A small diaphragm air pump needs a frame that ties its motor to its head. Heights run from the shaft's axis toward the head; lengths run along the shaft from the connecting rod's centre plane.
- Head: a chamber plate lands at height 12.2. It clamps a diaphragm rim, 14.5 to 17.5 mm across, onto this part. Inside the rim the rubber dips 0.9 mm, and a 6.5 mm rod head passes through.
- Four 2.2 mm screws on a 15.5 mm square come through the head, tips at height 6.1.
- Motor: body 15.5 mm across with two flats 12 mm apart, one of them toward the head; front face at length 5.6, 5 mm boss, two M1.6 threads 11 mm apart across the shaft.
- Crank and rod sweep a 4.6 mm radius, 2.65 mm either side of the centre plane.
- Housing: 20.9 mm of room along the shaft at the head. Below height 5.5, ribs come within 8.8 mm of the shaft on both sides.
- 20 kPa on the diaphragm, 5000 rpm.
- 30,000 a year.

The distance from shaft to diaphragm sets where the stroke lies, so one moulding holds both the motor's seat and the 12.2 mm clamping face. It is ABS. A single slide forms the motor's seat and its three holes.

The head end is a 20 mm square plate, 2.2 mm thick. That is too little thread for the screws, so four bosses carry the 1.7 mm pilots down to height 5.9, and each screw reaches 6.1 mm into the ABS. Its point takes up the last 1.8 mm, which leaves 4.3 mm of full thread to hold. The centre opening widens from 9.5 to 14.5 mm as a cone, which clears the rubber where it dips.

The motor screws to a 1.4 mm shelf, centred by a 5.1 mm hole. At 20 kPa the diaphragm pulls with at most 0.02 x 165 = 3.3 N, and it does so beside the shelf, which tends to bend it. Two gussets, 7.1 mm deep at the plate, stiffen it. They are 17.2 mm apart outside, so they pass between the housing's ribs.

The part in FreeCAD (millimetres):

```python
"""Pump bracket."""

import FreeCAD as App
import Part
from FreeCAD import Vector

PILOT = 1.7
ROD_HEAD = 6.5
CHAMBER_D = 14.5
HEAD_W = 20
HEAD_SCREWS = 15.5
BOSS_Z = 5.9
PLATE_Z = 10
CHAMBER_Z = 12.2
MOTOR_BOSS = 5
MOTOR_SCREWS = 11
MOTOR_Y, SHELF_T, SHELF_END = 5.6, 1.4, -4.5
CORNERS = [(x, y) for x in (-HEAD_SCREWS / 2, HEAD_SCREWS / 2) for y in (-HEAD_SCREWS / 2, HEAD_SCREWS / 2)]


def head_plate(body, z, thickness, hole):
    """One layer of the pump's head, with the holes of its four screws."""
    square = Part.makeBox(HEAD_W, HEAD_W, thickness, Vector(-HEAD_W / 2, -HEAD_W / 2, z))
    upright = [e for e in square.Edges if e.BoundBox.ZLength > thickness / 2]
    square = square.makeFillet((HEAD_W - HEAD_SCREWS) / 2, upright)
    holes = [Part.makeCone((hole - 0.1) / 2, (hole + 0.12) / 2, 10.5, Vector(x, y, z - 4.5)) for x, y in CORNERS]
    return body.fuse(square).removeSplitter().cut(holes)


shelf = MOTOR_Y - SHELF_T
bosses = [
    Part.makeCone(4.4 / 2, (HEAD_W - HEAD_SCREWS) / 2, PLATE_Z - BOSS_Z, Vector(x, y, BOSS_Z))
    for x, y in CORNERS
]

sections = []
for z, outer, inner, face, toe in ((PLATE_Z, 8.6, 7.2, shelf - 0.1, -1.5), (SHELF_END, 8.45, 7.35, shelf + 0.07, 2)):
    side = [(outer, MOTOR_Y), (outer, toe), (inner, toe), (inner, face)]
    points = [Vector(x, y, z) for x, y in side + [(-x, y) for x, y in side[::-1]]]
    sections.append(Part.makePolygon(points + points[:1]))
motor_shelf = Part.makeLoft(sections, True, True)  # motor shelf between two gussets

bracket = motor_shelf.fuse(bosses)
bracket = head_plate(bracket, PLATE_Z, CHAMBER_Z - PLATE_Z, PILOT)

rod_r, step_r = (ROD_HEAD + 3) / 2, (ROD_HEAD + 3.1) / 2
bracket = bracket.cut(Part.makeCone(rod_r, step_r, 0.9, Vector(0, 0, PLATE_Z)))
bracket = bracket.cut(
    Part.makeCone(step_r, CHAMBER_D / 2, CHAMBER_Z - PLATE_Z - 0.9, Vector(0, 0, PLATE_Z + 0.9))
)

depth = 2 * SHELF_T + 1
for x, radius in ((0, MOTOR_BOSS / 2 + 0.05), (-MOTOR_SCREWS / 2, 0.9), (MOTOR_SCREWS / 2, 0.9)):
    bracket = bracket.cut(Part.makeCylinder(radius, depth, Vector(x, shelf - depth / 2, 0), Vector(0, 1, 0)))

result = bracket.removeSplitter()
Part.show(result)
```
